Design the frame of one link of a pipe-crawling robot, 40 a year, with the datum at the middle of its wheel axle, x across, y rearward and z up. A 27 mm axle tube lies on x; a 20 mm gearmotor, 56 mm long, sits at x = 8.5 with its face 17.5 mm ahead of the axle and rises 4° toward the front (10 mm pilot, M2 face screws on a 16 mm circle); a level 13 mm gearmotor, 36 mm long, sits at x = −9 with its face at y = −55.5 (6 mm pilot, M1.6 on 9.5 mm), and ahead of it two 13 mm bearings run up to a pivot block at y = −78. Joint stops strike flats 11.5 mm above and below the tilted motor's plane, the tube passes on up to 2.1 N m of spring torque, a cover and circuit board go on top, and the link must run in wet 75 mm pipe.

Two motors, a bearing bore and the tube's seat have to keep their alignment, so the frame is one piece of 6061-T6 milled from bar, tumbled and anodised. It is 39.5 mm wide and 23 mm high between the stop flats. The large motor's 20.5 mm bore leaves 1.25 mm above and below.

The underside follows the 4° tilt and rises to z = −6.1 at the front, where the 13 mm bearing bore reaches −6.5. A keel down to −8.5, only under the small drive, closes that bore with 2 mm of metal. The motor bores come within 0.5 mm of each other, the price of the narrow link.

The end wall is 4 mm thick between the large motor and the tube. Its face screws are reached from the tube's seat before the tube goes in. The far edges are bevelled at 30° to clear the pipe. Pockets in the top let the motor leads rise to the board.

The part in build123d (millimetres):

```python
"""Link base."""

from collections import namedtuple
from math import cos, radians, sin, sqrt, tan
from build123d import *

TILT = 4                         # of the travel motor, toward the cover
MOTOR = Rot(-TILT, 0, 0)
LEAD_IN = 0.3
NUT_BEARING = (6, 13, 5, 8.2)
BARREL_R = 13.5
DOWEL, DOWEL_X, DOWEL_IN_BARREL = (2, 5), 18.5, 1.9          # places the barrel along the axle, and with it the axle gear
BARREL_SCREW_X, BARREL_SCREW_ANGLE, BARREL_SCREW_SEAT = (-14.5, 0, 14.5), 45, 14.7
BASE_NEAR, BASE_FAR, BASE_HALF, BASE_FRONT = -19, 20.5, 11.5, -78
CHEEK_Y = -8                     # where the seat's cheeks end
KEEL_Z, KEEL_X, KEEL_CHAMFER = -8.5, -1, 1.5
FLANK_X, FLANK_ANGLE, FLANK_Y = 12, 30, (-72, -23)
TRAVEL_X = 8.5
TRAVEL_FACE = -17.5
TRAVEL_BORE = 20.5
SWING_X = -9
SWING_FACE = -55.5
SWING_D = 13
SWING_BORE = 13.5
Flange = namedtuple("Flange", "pilot_d pilot_l screw screw_r wall")
TRAVEL_FLANGE, SWING_FLANGE = Flange(10, 3, 2, 8, 3), Flange(6, 2, 1.6, 4.75, 1.7)
SWING_LEAD_Y, SWING_GROOVE_D = -24.5, 4                                  # the lead lies in this groove as its motor slides in
NUT_Y, NUT_RELIEF = -59, 10.5
WELL_X, WELL_Y, WELL_Z, WELL_R = (-16, -6.5), (-54, -21.5), 2, 3          # the swing motor's leads rise here
VENT_X, VENT_Y, VENT_Z, VENT_R = (-14, 7), (-77, -72.5), 7, 2            # the leads of travel motor and yaw sensor rise here
BAY_X, BAY_Y = (VENT_X[0], -6), (VENT_Y[0], -63.5)                       # room for the sensor's socket
BLOCK_SCREWS = ((18, 14.3), (18, -3.5), (-16.2, 9.5), (-16.2, -5.6))
SIDE_SCREW_Y, SIDE_SCREW_Z = (-31.5, -51.5, -71.5), -1.8
TOP_SCREW = (-4.3, -26)
BOARD_SCREWS = ((-1.3, -40.5), (-1.3, -63))
PITCH = {1.6: 0.35, 2: 0.4, 2.5: 0.45, 3: 0.5, 4: 0.7}
X, Y, Z = Vector(1, 0, 0), Vector(0, 1, 0), Vector(0, 0, 1)
FROM_FLOOR = (Align.CENTER, Align.CENTER, Align.MIN)
Bore = namedtuple("Bore", "kind at along d depth lead pitch", defaults=(0, None))     # kind: drill, flat, ream or tap


def point(frame, *p):
    return (frame * Pos(*p)).position


def way(frame, *v):
    return point(frame, *v) - frame.position


def facing(at, direction):
    return Location(Plane(origin=Vector(at), z_dir=Vector(direction)))


def radial(angle):
    """A direction square to an axle, turned from +y toward +z."""
    return Vector(0, cos(radians(angle)), sin(radians(angle)))


def tilted(bores):
    """Holes of the motor frame, in the link's frame."""
    return [b._replace(at=point(MOTOR, *b.at), along=way(MOTOR, *b.along)) for b in bores]


def drilled(bore):
    """Diameter and full depth of a hole's drill."""
    if bore.kind != "tap":
        return bore.d, bore.depth
    pitch = bore.pitch or PITCH[bore.d]
    return round(bore.d - pitch - 0.001, 1) if bore.d > 3 else bore.d - pitch, bore.depth + 2 * pitch


def cut_holes(*groups):
    for bore in (b for group in groups for b in group):
        d, depth = drilled(bore)
        with Locations(facing(bore.at, bore.along)):
            Cylinder(bore.d / 2, bore.depth, align=FROM_FLOOR, mode=Mode.SUBTRACT)
            if bore.kind == "tap":
                Cylinder(d / 2, depth, align=FROM_FLOOR, mode=Mode.SUBTRACT)
            if bore.kind in ("drill", "tap"):
                with Locations((0, 0, depth)):
                    Cone(d / 2, 0, d / 2 * tan(radians(31)), align=FROM_FLOOR, mode=Mode.SUBTRACT)
            if bore.lead:
                Cone(bore.d / 2 + bore.lead, bore.d / 2, bore.lead, align=FROM_FLOOR, mode=Mode.SUBTRACT)


def outline(points, plane=Plane.XZ):
    """A closed sketch through points; a third number bends the edge to that point into an arc of that radius."""
    with BuildSketch(plane) as sketch:
        with BuildLine():
            for a, b in zip(points, points[1:] + points[:1]):
                RadiusArc(a[:2], b[:2], b[2]) if len(b) > 2 else Line(a[:2], b[:2])
        make_face()
    return sketch.sketch


def span(pair):
    return pair[1] - pair[0]


def middle(pair):
    return (pair[0] + pair[1]) / 2


def in_link(y, z):
    p = point(MOTOR, 0, y, z)
    return p.Y, p.Z


def base_height(y, z):
    """Height in the link's frame, at y, of the motor frame's plane z."""
    return z / cos(radians(TILT)) - y * tan(radians(TILT))


KEEL_START = (-BASE_HALF / cos(radians(TILT)) - KEEL_Z) / tan(radians(TILT))
CHEEK_Z = sqrt(BARREL_R ** 2 - CHEEK_Y ** 2)
BASE_PROFILE = [in_link(CHEEK_Y, CHEEK_Z), in_link(CHEEK_Y, BASE_HALF), (BASE_FRONT, base_height(BASE_FRONT, BASE_HALF)), (BASE_FRONT, KEEL_Z),
                (KEEL_START, KEEL_Z), in_link(CHEEK_Y, -BASE_HALF), in_link(CHEEK_Y, -CHEEK_Z)]
FLANK_DROP = (BASE_FAR - FLANK_X) * tan(radians(FLANK_ANGLE))
REACH = 20                       # radial holes start this far from the axle
MOUTH = -80                      # the travel motor's bore starts here


def face_screws(flange, x, y):
    return [Vector(x, y, s * flange.screw_r) for s in (1, -1)]


TRAVEL_SEAT, SWING_SEAT = TRAVEL_FACE + TRAVEL_FLANGE.wall, SWING_FACE - SWING_FLANGE.wall      # of the face screws' heads
DOWEL_Y = DOWEL_IN_BARREL - BARREL_R - DOWEL[1]
BASE_FRONT_HOLES = [Bore("ream", Vector(SWING_X, BASE_FRONT, 0), Y, NUT_BEARING[1], NUT_Y - BASE_FRONT, LEAD_IN),
                    *[Bore("tap", Vector(x, BASE_FRONT, z), Y, 2, 7.6 if x > FLANK_X else 3.7) for x, z in BLOCK_SCREWS]]      # the far two run out at the flank's step
SWING_FACE_HOLES = [*[Bore("flat", at, Y, d, y - NUT_Y) for d, y in ((3.2, SWING_SEAT), (2, SWING_FACE + 0.3)) for at in face_screws(SWING_FLANGE, SWING_X, NUT_Y)],
                    *[Bore("flat", Vector(SWING_X, NUT_Y, 0), Y, d, y - NUT_Y) for d, y in ((NUT_RELIEF, SWING_SEAT), (SWING_FLANGE.pilot_d, SWING_FACE + 0.3))]]
BASE_REAR_HOLES = [Bore("flat", Vector(SWING_X, CHEEK_Y, SWING_D / 2), -Y, SWING_GROOVE_D, CHEEK_Y - SWING_LEAD_Y),
                   Bore("flat", Vector(SWING_X, CHEEK_Y, 0), -Y, SWING_BORE, CHEEK_Y - SWING_FACE)]
BASE_MOTOR_HOLES = tilted([Bore("flat", (TRAVEL_X, MOUTH, 0), Y, TRAVEL_BORE, TRAVEL_FACE - MOUTH)])
TRAVEL_FACE_HOLES = tilted([*[Bore("flat", at, -Y, d, CHEEK_Y - y) for d, y in ((4.2, TRAVEL_SEAT), (2.2, TRAVEL_FACE - 0.3)) for at in face_screws(TRAVEL_FLANGE, TRAVEL_X, CHEEK_Y)],
                            Bore("ream", (TRAVEL_X, CHEEK_Y, 0), -Y, TRAVEL_FLANGE.pilot_d, CHEEK_Y - TRAVEL_FACE + 0.5),
                            Bore("flat", (DOWEL_X, CHEEK_Y, 0), -Y, DOWEL[0], CHEEK_Y - DOWEL_Y)])
BASE_TOP_HOLES = tilted([Bore("tap", (*TOP_SCREW, BASE_HALF), -Z, 2.5, 5.2), *[Bore("tap", (*p, BASE_HALF), -Z, 2, 4.2) for p in BOARD_SCREWS]])
BASE_SIDE_HOLES = tilted([Bore("tap", (BASE_NEAR, y, SIDE_SCREW_Z), X, 2.5, 5.5) for y in SIDE_SCREW_Y])
BARREL_WAYS = [radial(180 - side * BARREL_SCREW_ANGLE) for side in (1, -1)]
BASE_RADIAL_HOLES = [tilted([b for x in BARREL_SCREW_X for b in (Bore("flat", X * x + out * REACH, -out, 4.2, REACH - BARREL_SCREW_SEAT),
                                                                  Bore("drill", X * x + out * BARREL_SCREW_SEAT, -out, 2.2, 2))]) for out in BARREL_WAYS]

with BuildPart() as base:
    extrude(outline([(*BASE_PROFILE[0], BARREL_R)] + BASE_PROFILE[1:], Plane.YZ.offset(BASE_NEAR)), BASE_FAR - BASE_NEAR, dir=X)
    keel_edges = [e for e in base.faces().sort_by(Axis.X)[0].edges() if e.center().Z < KEEL_Z + 0.01 and e.length > 10]
    chamfer(keel_edges, KEEL_CHAMFER)
    with Locations(MOTOR * Pos(KEEL_X, 0, -BASE_HALF)):                     # the keel lies only under the swing drive
        Box(30, 90, 10, align=(Align.MIN, Align.MAX, Align.MAX), mode=Mode.SUBTRACT)
    for side in (1, -1):                                                    # the far edges are bevelled to clear the pipe
        flank = [(FLANK_X, side * BASE_HALF), (BASE_FAR, side * (BASE_HALF - FLANK_DROP)), (BASE_FAR + 1, side * (BASE_HALF + 1)), (FLANK_X, side * (BASE_HALF + 1))]
        extrude(MOTOR * outline(flank, Plane.XZ.offset(-FLANK_Y[0])), span(FLANK_Y), dir=way(MOTOR, 0, 1, 0), mode=Mode.SUBTRACT)
    for xs, ys, floor, r in ((WELL_X, WELL_Y, WELL_Z, WELL_R), (VENT_X, VENT_Y, VENT_Z, VENT_R), (BAY_X, BAY_Y, VENT_Z, VENT_R)):
        with BuildSketch(MOTOR * Pos(middle(xs), middle(ys), floor)):
            RectangleRounded(span(xs), span(ys), r)
        extrude(amount=BASE_HALF, mode=Mode.SUBTRACT)
    cut_holes(BASE_FRONT_HOLES, SWING_FACE_HOLES, BASE_REAR_HOLES, BASE_MOTOR_HOLES, TRAVEL_FACE_HOLES, BASE_TOP_HOLES, BASE_SIDE_HOLES, *BASE_RADIAL_HOLES)

result = base.part
```
